This part closes the outlet end of an oil filter cartridge round its seal. Heights run from the housing's flat shoulder, on which the part rests, into the cartridge.

- A 44.5 mm spigot passes through it.
- It houses a steel ring 50.3 mm across, from 0.8 to 5.2 mm high, with its lower outer corner rounded 0.8 mm. The ring's seal groove, 48.5 mm across, is open toward the shoulder. This part must shut that side and keep the O-ring in during removal. The ring is laser-welded to this part all round, on the cartridge's side, so that no epoxy reaches the groove.
- It holds liquid epoxy round a pleated pack 73 mm across, whose end is at 5.2 mm. The epoxy level is 9.5 mm, and a small overdose must not spill.
- 200 l/min of oil passes between it and an 85 mm bowl, at under 3 m/s.
- The ring presses it on the shoulder with 1.6 kN.
- Mineral oil with traces of water, up to 100 °C. 6,000 a year.

The part is a round shell with no undercut, so at 6,000 a year I blank and draw it from 0.8 mm stainless 304, then pierce the bore. Stainless suits the wet oil. Inside radii of 0.8 mm match the ring's corner. At one sheet thickness they are too sharp for the draw itself, so a restrike sets them before the bore is pierced.

The outside diameter is 75 mm. That leaves 1,257 mm² in the bowl, and the oil passes at 2.65 m/s. Inside, the skirt clears the pack by 0.2 mm a side.

A 52 mm collar stands 4 mm proud and takes the ring with 0.05 mm a side, which the weld closes. Its lip has a 45 mm bore, which clears the spigot by 0.25 mm a side and still covers 1.75 mm of the groove's depth. The lip is backed by the shoulder, so the thrust goes straight through the sheet.

The skirt is 7 mm deep and ends 11 mm from the shoulder, 1.5 mm above the epoxy.

The model, in CadQuery:

```python
"""Outlet cap. The collar holds the steel ring, and its lip is the outer side of the seal's groove.

z = 0 is the flange's outer face, 4 mm above the housing's shoulder; +z runs into the cartridge.
"""

import cadquery as cq

CAP_D = 75
CAP_T = 0.8
CORNER_R = 0.8  # inside every drawn corner
SKIRT = 7
COLLAR_D = 52
COLLAR_H = 4
BORE = 45
OUTER_R = CORNER_R + CAP_T

shell = (
    cq.Workplane("XZ")
    # underside, from the bore out to the rim of the skirt
    .moveTo(BORE / 2, -COLLAR_H)
    .lineTo(COLLAR_D / 2 - OUTER_R, -COLLAR_H)
    .tangentArcPoint((OUTER_R, OUTER_R))
    .lineTo(COLLAR_D / 2, -CORNER_R)
    .tangentArcPoint((CORNER_R, CORNER_R))
    .lineTo(CAP_D / 2 - OUTER_R, 0)
    .tangentArcPoint((OUTER_R, OUTER_R))
    .lineTo(CAP_D / 2, SKIRT)
    # and back along the inside
    .lineTo(CAP_D / 2 - CAP_T, SKIRT)
    .lineTo(CAP_D / 2 - CAP_T, CAP_T + CORNER_R)
    .tangentArcPoint((-CORNER_R, -CORNER_R))
    .lineTo(COLLAR_D / 2 - CAP_T + OUTER_R, CAP_T)
    .tangentArcPoint((-OUTER_R, -OUTER_R))
    .lineTo(COLLAR_D / 2 - CAP_T, CAP_T - COLLAR_H + CORNER_R)
    .tangentArcPoint((-CORNER_R, -CORNER_R))
    .lineTo(BORE / 2, CAP_T - COLLAR_H)
    .close()
    .revolve(360, (0, 0, 0), (0, 1, 0))
)

result = shell
```
